Please design the sample beaker for a pH meter with a magnetic stirrer. It holds 100 ml of watery sample at 0 to 80 °C, with room for the probes, and must pour cleanly.

It stands loose on a flat platform 75 mm square. The driving magnets lie 4.3 mm below that surface and turn a bar, 15 mm long and 4.5 mm thick, on the beaker's floor at up to 3,000 rpm. Keep the floor's upper face within 2.5 mm of the platform, as the magnets' pull fades with distance.

Three 12 mm electrodes and a 4 mm steel probe come down together, inside a circle of 36 mm. The steel probe lands on the floor, so the floor must be flat there. Raised fully, its tip hangs 118 mm above the floor, and the beaker has to slide out beneath it.

Samples may be acid or alkaline, and the ware is wiped with 70% ethanol. We sell 3,000 sets a year, with one beaker each.

Polypropylene bears acids, alkalis and 80 °C, does not shatter when a steel probe lands on it, and moulds cheaply with a thin wall. The wall and floor are 1.2 mm.

The floor's height comes first, because every millimetre weakens the drive. A 1 mm foot ring and the 1.2 mm floor put the bar 2.2 mm above the platform. The ring is needed: the mould feeds the middle of the base, and the gate's stub would otherwise rock the beaker.

The inside is 49 mm across at the bottom, with a flat about 41 mm wide, so the 36 mm group of probes can land within it.

At that width 100 ml reaches about 54 mm above the platform. The rim is at 71 mm. Three electrodes and the probe, taken as plain rods that reach the floor, displace up to 22 ml, which lifts the level by about 11 mm to 65 mm, so the sample still stays about 6 mm below the rim. The raised probe clears it by about 50 mm.

The sides lean about 1° to leave the mould. The rim flares to 59 mm, and a V-shaped spout with a rounded point grows out of the upper wall.

The model, in CadQuery:

```python
"""Beaker."""

from math import radians, tan
import cadquery as cq

BEAKER_H = 71
BEAKER_WALL = 1.2
BEAKER_FOOT = 1  # a ring that keeps the gate's stub off the platform
SPOUT = [(45, 28), (BEAKER_H, 42)]


def lean(height, angle):
    return height * tan(radians(angle))


def rounded(points):
    """A face through corners (x, y) or (x, y, radius)."""
    corners = [p[:2] for p in points]
    face = cq.Sketch().polygon(corners + corners[:1])
    for x, y, radius in (p for p in points if len(p) == 3):
        face = face.reset().vertices(cq.selectors.NearestToPointSelector((x, y, 0))).fillet(radius)
    return face.reset()


def turned(points):
    """A solid of revolution about z through corners (r, z) or (r, z, radius)."""
    return cq.Workplane("XZ").placeSketch(rounded(points)).revolve(360, (0, 0, 0), (0, 1, 0))


def beaker_body(inset):
    """The beaker's outside, or with the wall as inset its room."""
    body = turned([
        (0, BEAKER_FOOT + inset),
        (25.6 - inset, BEAKER_FOOT + inset, 5 - inset),
        (26.7 - inset, BEAKER_H - 5, 6 + inset),
        (29.5 - 1.15 * inset, BEAKER_H),
        (0, BEAKER_H),
    ])
    sections = []
    for z, tip in SPOUT:
        half = lean(tip - 2.3 * inset - 14, 30)
        section = rounded([(14, -half), (tip - 2.3 * inset, 0, 4 - inset), (14, half)])
        sections.append(section.moved(cq.Location((0, 0, z))))
    spout = cq.Workplane("XY").placeSketch(*sections).loft(ruled=True)
    return body.union(spout)


beaker = (
    beaker_body(0)
    .union(turned([(19.4, 0), (20.4, 0), (20.6, BEAKER_FOOT), (19.2, BEAKER_FOOT)]))
    .cut(beaker_body(BEAKER_WALL))
)

result = beaker
```
